In a grapple's hydraulic rotator, an orbit ring of 54 mm radius, with eleven lugs of 7 mm radius centred on its rim and 5.5 mm fillets beside them, circles on a 2.5 mm eccentric; the part wanted surrounds it, stops it from turning against 1,100 N m, and sets the 28 mm height between the two flat faces it runs between. From the rotator's axis, the 168 mm bodies above and below have eight M10 screws and two 8 mm dowels on a 150 mm circle (screws evenly spaced, dowels opposite each other and midway between screws, one lug a quarter turn from both dowels), O-ring grooves from 130 to 135.2 mm diameter, and in the upper body's face a drain hole at 60 mm radius, midway between two lugs. The orbit ring may grow slightly in hardening, leaked oil must reach the drain, and 300 are needed a year.

Each pocket is the lug's path plus play: 7 + 2.5 + 0.1 = 9.6 mm radius. The 0.1 mm is there for the orbit ring's growth. The rim between pockets gets 0.3 mm, or 56.8 mm radius, so the lugs carry the torque and the rim never touches. The corners beside the pockets have 3 mm fillets, which is the orbit ring's 5.5 mm less the eccentric.

Wear plate of 450 HB is hard as bought. The pockets can therefore be milled to final size, with no heat treatment to distort them afterwards. The blank is plasma cut and turned; pockets, dowel holes and flutes are cut in one clamping, and both faces are ground to 28 mm.

The drain hole lands on solid steel between two pockets, so a 1 mm recess in the upper face, out to 128 mm diameter, connects it. The recess ends 1 mm short of the O-ring groove. Six shallow flutes mark the outside.

CAD program (CadQuery, mm):

```python
"""Stator ring."""

import math
import cadquery as cq


def polar(radius, angle):
    return radius * math.cos(math.radians(angle)), radius * math.sin(math.radians(angle))


STATOR_Z = 122
DISTRIBUTOR_Z = 150
BODY_D = 168
SET_H = DISTRIBUTOR_Z - STATOR_Z
FLUTES, FLUTE_D, FLUTE_DEEP = 6, 12, 2.5
LOBES, ECCENTRIC, SET_PLAY = 10, 2.5, 0.04  # lobes of the star inside the orbit ring, one fewer than the lugs; the ring's eccentric; play of the dowel holes, on the diameter
CHAMBERS = LOBES + 1
RING_R = 54
RING_LUG_R = 7
RING_FILLET = 5.5
LUG_PLAY, RIM_PLAY = 0.1, 0.3  # the pockets have room for what the ring grows in hardening
POCKET_R = RING_LUG_R + ECCENTRIC + LUG_PLAY
VENT_RECESS_D = 128
VENT_RECESS = 1
TIES = 8
TIE_R = 75
TIE_HOLE = 11
DOWEL = (8, 80)
TIE_AT = [polar(TIE_R, 360 * (k + 0.5) / TIES) for k in range(TIES)]
DOWEL_AT = [polar(TIE_R, 90), polar(TIE_R, 270)]
FLUTE_AT = [polar((BODY_D + FLUTE_D) / 2 - FLUTE_DEEP, 360 * k / FLUTES) for k in range(FLUTES)]
CHAMBER_ANGLES = [360 * (k + 0.5) / CHAMBERS for k in range(CHAMBERS)]


def through_holes():
    """Of the tie screws and the dowels."""
    return (
        cq.Workplane("XY")
        .pushPoints(TIE_AT)
        .circle(TIE_HOLE / 2)
        .extrude(SET_H)
        .pushPoints(DOWEL_AT)
        .circle((DOWEL[0] + SET_PLAY) / 2)
        .extrude(SET_H)
    )


def lugged(rim, lug, corner):
    """A circle with eleven round lugs, centred on the orbit ring's rim; cut out, they are the pockets."""
    return (
        cq.Workplane("XY")
        .circle(rim)
        .extrude(SET_H)
        .polarArray(RING_R, CHAMBER_ANGLES[0], 360, CHAMBERS)
        .circle(lug)
        .extrude(SET_H)
        .edges("|Z")
        .filter(lambda e: abs(math.hypot(e.Center().x, e.Center().y) - rim) < 0.01 and abs(e.Center().y) > 0.01)
        .fillet(corner)
    )


def stator_bore(pocket=POCKET_R):
    return lugged(RING_R + ECCENTRIC + RIM_PLAY, pocket, RING_FILLET - ECCENTRIC)


# joins the pockets to the vent
vent = cq.Workplane(
    obj=cq.Solid.makeCone(
        VENT_RECESS_D / 2 - VENT_RECESS, VENT_RECESS_D / 2, VENT_RECESS, pnt=cq.Vector(0, 0, SET_H - VENT_RECESS)
    )
)
flutes = cq.Workplane("XY").pushPoints(FLUTE_AT).circle(FLUTE_D / 2).extrude(SET_H)

ring = (
    cq.Workplane("XY")
    .circle(BODY_D / 2)
    .extrude(SET_H)
    .edges("%CIRCLE")
    .chamfer(1)
    .cut(vent)
    .cut(stator_bore())
    .cut(through_holes())
    .cut(flutes)
)

result = ring
```
